Four upright pins close together round a glass bottle and centre it. Each pin is guided by two steel discs lying on each other, both 4 mm thick. The lower has a straight slot 6.2 mm wide, the upper a curved slot 6.4 mm wide; turning the upper disc moves the pins.

What the pin must do, with heights from the underside of the lower disc:
- pass both slots and slide in them freely, without dropping through;
- touch the bottle's straight side, which begins 5 mm above the upper disc's top at 8 mm, and reach at least 20 mm up it, past the lower edge of the label's 0.8 mm deep recess, which begins 19 mm up;
- take an M3x40 cap screw from above, which pulls on a 4 mm thick threaded shoe under the lower disc;
- stand 20 N sideways at its top;
- leave no mark on glass.

80 pins a year are needed.

The pin slides on steel and touches glass, so I turn it from acetal rod, which needs no grease and does not scratch.

A neck of 6 mm diameter runs in the slots with 0.2 and 0.4 mm of play. It is 8.2 mm long against 8 mm of discs, so the tightened screw clamps the pin to its shoe and leaves the discs free. The screw gets 0.2 N m and no more: it then pulls about 330 N, which puts 17 MPa on the neck's 19 mm² and shortens it by 0.05 mm, so the discs keep 0.15 mm. The 1.2 N m usual for M3 would pull 2000 N, or 104 MPa, crush the neck and jam the discs. Above it the body is 12 mm in diameter. Its shoulder rests on the upper disc and cannot fall through. The body is 28 mm high, so it reaches 23 mm up the bottle's side and touches the 19 mm below the label's recess.

A 3.4 mm bore takes the screw through all 36.2 mm, which leaves 3.8 mm of thread in the shoe. The neck's wall is only 1.3 mm. At 20 N on top it would see 20 × 28 / 19 = 29 MPa even without help from the steel screw inside, and 46 MPa with the 17 MPa of the screw's pull added. Acetal yields at about 65 MPa and stands that.

The model, in build123d:

```python
"""Centring pin."""

from build123d import *

CLEAR = {2: 2.4, 2.5: 2.9, 3: 3.4, 4: 4.5, 5: 5.5, 6: 6.6, 8: 9, 12: 13}
DISC_T = 4
PIN_NECK = 6
PIN_D = 12
PIN_H = 28


def outline(points):
    """A closed outline; a third number at a point is its chamfer or, with a minus, its radius."""
    corners, rounds = [], [point for point in points if len(point) > 2 and point[2] < 0]
    for before, point, after in zip([points[-1], *points], points, [*points[1:], points[0]]):
        here = Vector(point[:2])
        corners += [here + (Vector(o[:2]) - here).normalized() * point[2] for o in (before, after)] if len(point) > 2 and point not in rounds else [here]
    face = Face(Wire.make_polygon(corners))
    for x, y, radius in rounds:
        face = face.fillet_2d(-radius, face.vertices().sort_by_distance((x, y, 0))[:1])
    return face


def turned(profile, mode=Mode.ADD, plane=Plane.XY):
    """Revolves (r, z) points about the plane's normal."""
    section = Plane(plane.origin, x_dir=plane.x_dir, z_dir=-plane.y_dir)
    revolve(section.location * outline(profile), Axis(plane.origin, plane.z_dir), mode=mode)


PIN_GRIP = 2 * DISC_T + 0.2

with BuildPart() as p:
    turned([(CLEAR[3] / 2, 0), (PIN_NECK / 2, 0), (PIN_NECK / 2, PIN_GRIP), (PIN_D / 2, PIN_GRIP), (PIN_D / 2, PIN_GRIP + PIN_H, 0.5), (CLEAR[3] / 2, PIN_GRIP + PIN_H)])

result = p.part
```
